- This is the right front upright of a machine cabinet. It carries a corner of the machine and hangs a door.
- Datum: the post's lower end and the vertical centreline of its front face.
- Below, a foot plate bears on the lower end with one M8 screw on the post's axis. Above, a 40 mm wide rail lies on the top end at 770 mm.
- Brackets take M8 screws on the rear face's centreline at 64 and 681 mm, and on the outer face's centreline at 746 mm. An M6 earth screw sits on the centreline of the face toward the door, at 210 mm.
- Two hinges lie on the front face. Their M5 holes are 9.5 mm from the centreline toward the door, at 117.5, 156.5, 653.5 and 692.5 mm. Each leaf is 2 mm thick.
- Load: about 610 N downward. A 5 kg door pulls about 23 N at each hinge.
- 200 a year.

The bracket and earth screws sit on face centrelines, which suits a 40 x 40 T-slot profile in 6063, sawn to 770 mm. The rail above is 40 mm wide, so the post supports its full width. A load of 610 N is small for this section.

The foot plate's screw goes into the profile's own core hole, tapped M8 for 25 mm at the lower end only. The top end needs no thread, since its bracket holds from the side.

The hinges are the exception. Their holes miss the slot's centreline by 9.5 mm, so slot nuts cannot serve them. I tap four M5 holes straight into the front face, 6.5 mm deep. The first 4.5 mm run in the slot's solid lip, and beyond that the thread opens partly into the slot. For 23 N at a hinge that is ample.

CAD program (CadQuery, mm):

```python
"""Right post. The origin is the middle of its axis, 385 mm above the lower end; the front face is at y = -20, and the door lies toward -x."""

import math
import cadquery as cq

PITCH = {5: 0.8}
TAP_ROOM = 3  # pitches that a blind hole is drilled deeper than its thread
GRID = 40
SLOT = dict(mouth=8.2, lip=4.5, wide=20, wall=7.75, floor=12.25, core=6.8, corner=2)
CORNER_VOID, CORNER_VOID_IN = 4.5, 4.75
CORE_TAP = 25
HINGE_TAP = 6.5
FRAME_W = 1100
BASE_Z, DECK_Z = 80, 850
POST_L = DECK_Z - BASE_Z
MID_Z = (BASE_Z + DECK_Z) / 2
FACE_X = FRAME_W / 2
POST_X = FACE_X - GRID / 2
DOOR_Z = (BASE_Z + GRID + DECK_Z) / 2
HINGE_X, HINGE_SPAN = 507, 536
HINGE_HOLE_X, HINGE_HOLE_Z = 13.5, 19.5
HINGE_ZS = (DOOR_Z - HINGE_SPAN / 2, DOOR_Z + HINGE_SPAN / 2)
HINGE_SCREW_ZS = [z + k * HINGE_HOLE_Z for z in HINGE_ZS for k in (-1, 1)]


def tap(d, depth, point=118):
    """Blind thread along y; the tap drill runs on below it, and ends in its point."""
    core, deep = round(d - PITCH[d], 1), depth + TAP_ROOM * PITCH[d]
    tip = deep + core / 2 / math.tan(math.radians(point / 2))
    return (
        cq.Workplane("XY")
        .polyline([(0, 0), (d / 2, 0), (d / 2, depth), (core / 2, depth), (core / 2, deep), (0, tip)])
        .close()
        .revolve(360, (0, 0), (0, 1))
    )


def profile(length):
    """T-slot extrusion along z, centred on the origin."""
    s = SLOT
    half = [
        (0, s["mouth"] / 2),
        (-s["lip"], s["mouth"] / 2),
        (-s["lip"], s["wide"] / 2),
        (-s["wall"], s["wide"] / 2),
        (-s["floor"], s["wide"] / 2 - s["floor"] + s["wall"]),
    ]
    slot = (
        cq.Workplane("XY", origin=(GRID / 2, 0, -length / 2))
        .polyline(half + [(u, -v) for u, v in reversed(half)])
        .close()
        .extrude(length)
    )
    spacing = GRID - 2 * CORNER_VOID_IN
    voids = (
        cq.Workplane("XY")
        .rarray(spacing, spacing, 2, 2)
        .box(CORNER_VOID, CORNER_VOID, length)
        .edges("|Z")
        .fillet(1)
    )
    body = (
        cq.Workplane("XY")
        .box(GRID, GRID, length)
        .edges("|Z")
        .fillet(s["corner"])
        .faces(">Z")
        .workplane()
        .hole(s["core"])
        .cut(voids)
    )
    for k in range(4):
        body = body.cut(slot.rotate((0, 0, 0), (0, 0, 1), 90 * k))
    return body


post = profile(POST_L).faces("<Z").workplane(origin=(0, 0, 0)).hole(8, CORE_TAP)

# M5 for the hinges
hinge_tap = tap(5, HINGE_TAP)
for z in HINGE_SCREW_ZS:
    post = post.cut(hinge_tap.translate((HINGE_X + HINGE_HOLE_X - POST_X, -GRID / 2, z - MID_Z)))

result = post
```
